At the end of a robot's hose boom a clamp for a 36 mm bundle needs a seat. The clamp has a foot of 72 × 14 mm and two M4 screws, 60 mm apart on a level line; take its middle as zero, with x pointing back to the robot and y up on the drawing. The boom consists of two 22.2 mm steel tubes that lie in one plane. One ends at (60, −7) and runs back and up from there at 42° to the level, the other ends at (36, 56) and runs back and up at 32°. Clamp and tubes are on the same side. The hoses weigh some 30 N and swing with the arm, amid spatter. Make 150 a year, to be welded to the tubes.

Tubes and clamp touch one common plane, so a flat plate joins them all. It is laser cut from 4.76 mm S235, which welds to the tubes and is thick enough for the clamp's M4 threads.

The outline has six corners. At the free end it is 40 mm high and reaches 43 mm past the clamp's middle, 7 mm beyond the clamp's foot. From there it widens toward the robot until it lies under both tube ends, over about 30 mm of the lower one and 20 mm of the upper. Welded to both, the plate ties the tubes into a frame, so the swinging hoses can't bend one tube alone.

A 32 × 24 mm window opens the plate between clamp and tubes, clear of the weld seams. All outer corners are rounded to 8 mm, since hoses hang and swing beside them. The plate is tumbled after cutting and painted once it is welded.

CAD program (FreeCAD, mm):

```python
"""Outrigger tip. The clamp's middle is at HOSE_CLAMP, not at the origin; clamp and tubes lie on the face z = 0."""

import FreeCAD as App
import Part
from FreeCAD import Vector

PLATE = 4.76
HOSE_CLAMP = (-657, 205)
HOSE_SADDLE_PITCH = 60


def corners(length, width, x=0, y=0):
    return [(x + i * length / 2, y + j * width / 2) for i, j in ((-1, -1), (1, -1), (1, 1), (-1, 1))]


def prism(points, radius, height):
    """Extrudes an outline upwards from z = 0, with its corners rounded."""
    outline = Part.makePolygon([Vector(x, y, 0) for x, y in [*points, points[0]]])
    solid = Part.Face(outline).extrude(Vector(0, 0, height))
    upright = [e for e in solid.Edges if e.BoundBox.ZLength > height / 2]
    return solid.makeFillet(radius, upright)


plate = prism([(-566, 205), (-596, 270), (-622, 282), (-700, 225), (-700, 185), (-606, 168)], 8, PLATE)
opening = prism(corners(32, 24, -620, 230), 4, PLATE)

# M4 tapped through, at the thread's outside diameter
x, y = HOSE_CLAMP
tapped = [Part.makeCylinder(4 / 2, PLATE, Vector(x + side * HOSE_SADDLE_PITCH / 2, y, 0)) for side in (1, -1)]

result = plate.cut([opening, *tapped])
Part.show(result)
```
